This plate closes the front of a small desktop laser engraver and is one of the walls the machine stands on. Datum: middle of its lower edge, on the desk; x right, z up.

- Two side plates meet its back edge-on, centred at x = ±73.5, with joints at z = 39.5 and 152.5. A top plate does the same, centred at z = 192, with joints at x = ±40.
- Each joint brings an M3 nut and, 7 mm to either side along the edge, a tab 4 mm wide and 4 mm long. The neighbours' sheet is 4 ± 0.2 mm thick.
- Users load work onto a table 102 mm wide, its top at z = 45, and reach a focus ring at z = 98 to 109.
- A removable eye shield must cover the access from x = -64.5 to 63.5 and z = 31.5 to 181.5. It carries two 5 x 3 mm magnets at x = -59.5, z = 36.5 and 176.5.
- Room: 180 x 225 mm.
- 10,000 a year.

The plate is flat, with openings only, so I laser-cut it from 4 mm black acrylic. At that thickness the neighbours' 4 mm tabs end flush with its face.

The outline is 160 x 199 mm, which leaves just over 4 mm of material outside the mortises. These are 4.4 mm square, so a neighbour at its 4.2 mm limit still enters. The screw holes are 3.4 mm.

The window is 119 mm wide and runs from z = 41 to 171. Its sill lies below the table top, so work slides straight in, and a hand reaches the focus ring. The shield overlaps it by at least 4 mm at the sides and 9.5 mm above and below. The corners have a 10 mm radius, because sharp ones would start cracks in acrylic.

Two 5.3 mm holes take magnets opposite the shield's. A 5 mm arch in the lower edge leaves two feet, so the plate does not rock on a bowed desk.

The part in FreeCAD (millimetres):

```python
"""Front plate, drawn lying flat: Y here is the brief's z, and Z runs from the inner face out to the front."""

import FreeCAD as App
import Part
from FreeCAD import Vector

WIDTH = 160
HEIGHT = 199
PLATE, PLATE_SCATTER = 4, 0.2  # black cast acrylic, gauged to plus or minus this before it is cut
INNER_X = 71.5
TOP_Z = 190
CORNER_R = 1
FOOT_H = 5
FOOT_X = 60
WINDOW_W, WINDOW_SILL, WINDOW_R = 119, 41, 10
FRONT_WINDOW_TOP = 171
TAB, TAB_OFFSET, TAB_PLAY = 4, 7, 2 * PLATE_SCATTER  # a tab on each side of every frame screw
M3_CLEAR = 3.4
END_JOINTS_Z = (39.5, 152.5)
END_JOINTS_X = (-40, 40)
MAGNET_D = 5
MAGNET_PLAY = 0.3
MAGNET_X, MAGNET_Z, MAGNET_PITCH = -59.5, 106.5, 140


def rounded_box(width, height, radius, y):
    box = Part.makeBox(width, height, PLATE, Vector(-width / 2, y, 0))
    return box.makeFillet(radius, [e for e in box.Edges if e.BoundBox.ZLength > PLATE / 2])


def mortises():
    length, width = TAB + TAB_PLAY, PLATE + TAB_PLAY
    cutters = [Part.makeCylinder(M3_CLEAR / 2, PLATE)]
    for x in (-TAB_OFFSET, TAB_OFFSET):
        cutters.append(Part.makeBox(length, width, PLATE, Vector(x - length / 2, -width / 2, 0)))
    return Part.makeCompound(cutters)


def arch(half):
    points = [
        Vector(-half, 0, 0),
        Vector(half, 0, 0),
        Vector(half - FOOT_H, FOOT_H, 0),
        Vector(-half + FOOT_H, FOOT_H, 0),
        Vector(-half, 0, 0),
    ]
    return Part.Face(Part.makePolygon(points)).extrude(Vector(0, 0, PLATE))


def edge_joints(half, along):
    """Joints on a plate's left and right edges, each facing outward."""
    return [
        App.Placement(Vector(s * half, v, 0), App.Rotation(Vector(0, 0, 1), -90 * s))
        for s in (-1, 1)
        for v in along
    ]


def end_plate(window_top):
    body = rounded_box(WIDTH, HEIGHT, CORNER_R, 0)
    cutters = [arch(FOOT_X), rounded_box(WINDOW_W, window_top - WINDOW_SILL, WINDOW_R, WINDOW_SILL)]
    joints = edge_joints(INNER_X + PLATE / 2, END_JOINTS_Z)
    joints += [App.Placement(Vector(x, TOP_Z + PLATE / 2, 0), App.Rotation()) for x in END_JOINTS_X]
    for joint in joints:
        cutters += mortises().transformed(joint.toMatrix()).Solids
    return body.cut(cutters)


magnets = [
    Part.makeCylinder((MAGNET_D + MAGNET_PLAY) / 2, PLATE, Vector(MAGNET_X, MAGNET_Z + s * MAGNET_PITCH / 2, 0))
    for s in (-1, 1)
]
plate = end_plate(FRONT_WINDOW_TOP).cut(magnets)

result = plate
Part.show(result)
```
